Inner half of a drone arm's folding joint; 1,200 a year. x runs outward from the parting face, y toward the hinge side.

- Inner tube: carbon, 40 x 38 mm, ends at x = -32, drilled 3.3 mm through from top to bottom at x = -70.
- Outer half: a tongue 10.8 mm thick, with a 0.5 mm washer on each side. A 5 mm pin, 22 long, is pressed into it upright at (0, 14.5). The tongue's flat side lies 5.5 mm from the pin.
- It opens to face contact at x = 0 and must stop at 120 degrees.
- Lock sleeve: bore 43.4 mm, with a 40.4 mm lip that pulls outward at x = -32. Its sealing seat is 42.68 mm, from x = -32 to -27.5.
- Three leads in a 12.7 mm conduit pass at y = -5.
- Loads: 120 N upward at x = 366 when locked; 90 N sideways there when folded.
- The pin must stay in when the sleeve is back. Spray and grit.

Most of this part is round, so I turn it from 6061-T6, mill the hinge into its end and hard anodise it against the sliding sleeve.

A 37.8 mm plug reaches 45 mm into the tube, with 0.1 mm all round for glue, and is cross-drilled for two rivets. Where the tube ends, the plug carries 120 x 398 = 48 N m. With a 35.4 mm bore that gives 39 MPa.

The 42.5 mm ring beside it is the shoulder for the sleeve's lip, and its groove holds a 40 x 1.5 O-ring. The 43.3 mm head centres the sleeve.

The gap between the lugs is 12 mm, which leaves 0.2 mm of play over tongue and washers. Its root has a land at 30 degrees, on which the tongue's flat comes to rest at 120 degrees.

The pin goes in from above, and a floor in the lower lug keeps it from dropping out. A 3 mm hole in that floor drains it and takes a punch. The 22 mm cable way has a rounded mouth.

The model, in build123d:

```python
"""Hinge fork."""

import math
from build123d import *

HINGE_R = 459  # where an arm parts, under its sleeve
FOLD = 120
LEAD_IN = 0.5
TUBE_D = 40
RIVET_RADII = (389, 500)
RIVET_HOLE = 3.3
PLUG_D, PLUG_BORE = 37.8, 35.4
FORK_END, FORK_SHOULDER, FORK_RING_END, FORK_HEAD, FORK_BORE_END = -77, -32, -26, -19, -6.5
FORK_D, FORK_RING_D = 43.3, 42.5
SEAL_X = -29
SEAL_GROOVE_W = 2.1
SEAL_GROOVE_D = 40
PIN_Y = 14.5
PIN_D = 5
PIN_L = 22
PIN_PLAY = 0.05
PIN_SPOT_D = 6
PIN_FLOOR, PUNCH_HOLE = -11.5, 3  # a floor in the lower lug keeps the pin from dropping out; a punch drives it out through the floor
LUG_Y, LUG_R, FORK_GAP = 10.5, 5.5, 12
TONGUE_R = 5.5
TONGUE_SHOULDER = 13
WAY_Y, WAY_D, WAY_MOUTH_R = -5, 22, 1.5
FORK_ROOT, STOP_SLOPE = -9, FOLD - 90  # the gap's root has a sloping land, on which the folded tongue's flat lies
SLEEVE_D = 50
BASE = (Align.CENTER, Align.CENTER, Align.MIN)


def sin(angle):
    return math.sin(math.radians(angle))


def cos(angle):
    return math.cos(math.radians(angle))


def polar(radius, angle, aside=0):
    return radius * cos(angle) - aside * sin(angle), radius * sin(angle) + aside * cos(angle)


FORK_RIVET, TONGUE_RIVET = (r - HINGE_R for r in RIVET_RADII)


def lug_plan():
    """The fork's lugs seen from above."""
    with BuildSketch(mode=Mode.PRIVATE) as plan:
        with Locations((0, PIN_Y)):
            Circle(LUG_R)
        with Locations((0, LUG_Y)):
            Rectangle(4 * LUG_R, SLEEVE_D, align=(Align.CENTER, Align.MAX), mode=Mode.SUBTRACT)
    return plan.sketch


def cable_way():
    """The leads' way through a hinge half, from a rounded mouth at x = 0 toward +x."""
    r, mouth = WAY_D / 2, WAY_MOUTH_R
    with BuildPart(mode=Mode.PRIVATE) as way:
        with BuildSketch():
            with BuildLine():
                Polyline((0, r + mouth), (0, 0), (TONGUE_SHOULDER, 0), (TONGUE_SHOULDER, r), (mouth, r))
                RadiusArc((mouth, r), (0, r + mouth), mouth)
            make_face()
        revolve(axis=Axis.X)
    return way.part


def fold_stop():
    """Where the tongue's flat lies when the arm is folded, facing the pin."""
    return Plane(Vector(0, PIN_Y) - Vector(*polar(TONGUE_R, STOP_SLOPE)), x_dir=polar(1, FOLD), z_dir=polar(1, STOP_SLOPE))


plug, bore, barrel, collar, groove = PLUG_D / 2, PLUG_BORE / 2, FORK_D / 2, FORK_RING_D / 2, SEAL_GROOVE_D / 2
seal_from, seal_to = SEAL_X - SEAL_GROOVE_W / 2, SEAL_X + SEAL_GROOVE_W / 2
with BuildPart() as fork:
    with BuildSketch():
        Polygon((FORK_END, bore), (FORK_BORE_END, bore), (FORK_BORE_END, 0), (LUG_R, 0), (LUG_R, barrel), (FORK_HEAD + LEAD_IN, barrel), (FORK_HEAD, barrel - LEAD_IN), (FORK_HEAD, plug),
                (FORK_RING_END, plug), (FORK_RING_END, collar), (seal_to, collar), (seal_to, groove), (seal_from, groove), (seal_from, collar),
                (FORK_SHOULDER, collar), (FORK_SHOULDER, plug), (FORK_END + LEAD_IN, plug), (FORK_END, plug - LEAD_IN), align=None)
    revolve(axis=Axis.X)
    with BuildSketch():  # the parting face, which leaves the lugs
        Rectangle(2 * LUG_R, SLEEVE_D, align=(Align.MIN, Align.CENTER))
        add(lug_plan(), mode=Mode.SUBTRACT)
    extrude(amount=SLEEVE_D / 2, both=True, mode=Mode.SUBTRACT)
    with Locations(Location((0, WAY_Y, 0), (0, 180, 0))):
        add(cable_way(), mode=Mode.SUBTRACT)
    with BuildSketch(Plane.YZ.offset(FORK_ROOT)):  # the gap for the tongue
        Rectangle(SLEEVE_D / 2, FORK_GAP, align=(Align.MIN, Align.CENTER))
    extrude(amount=LUG_R - FORK_ROOT, mode=Mode.SUBTRACT)
    with BuildSketch(fold_stop()):  # the land that stops the fold
        Rectangle(SLEEVE_D / 2, FORK_GAP, align=(Align.MIN, Align.CENTER))
    extrude(amount=TONGUE_R, mode=Mode.SUBTRACT)
    for d, bottom in ((PIN_D + PIN_PLAY, PIN_FLOOR), (PUNCH_HOLE, -barrel)):
        with Locations((0, PIN_Y, bottom)):
            Cylinder(d / 2, FORK_D, align=BASE, mode=Mode.SUBTRACT)
    with Locations((0, PIN_Y, PIN_L / 2)):
        Cylinder(PIN_SPOT_D / 2, PIN_L, align=BASE, mode=Mode.SUBTRACT)
    with Locations((FORK_RIVET, 0)):
        Hole(RIVET_HOLE / 2, TUBE_D)

result = fork.part
```
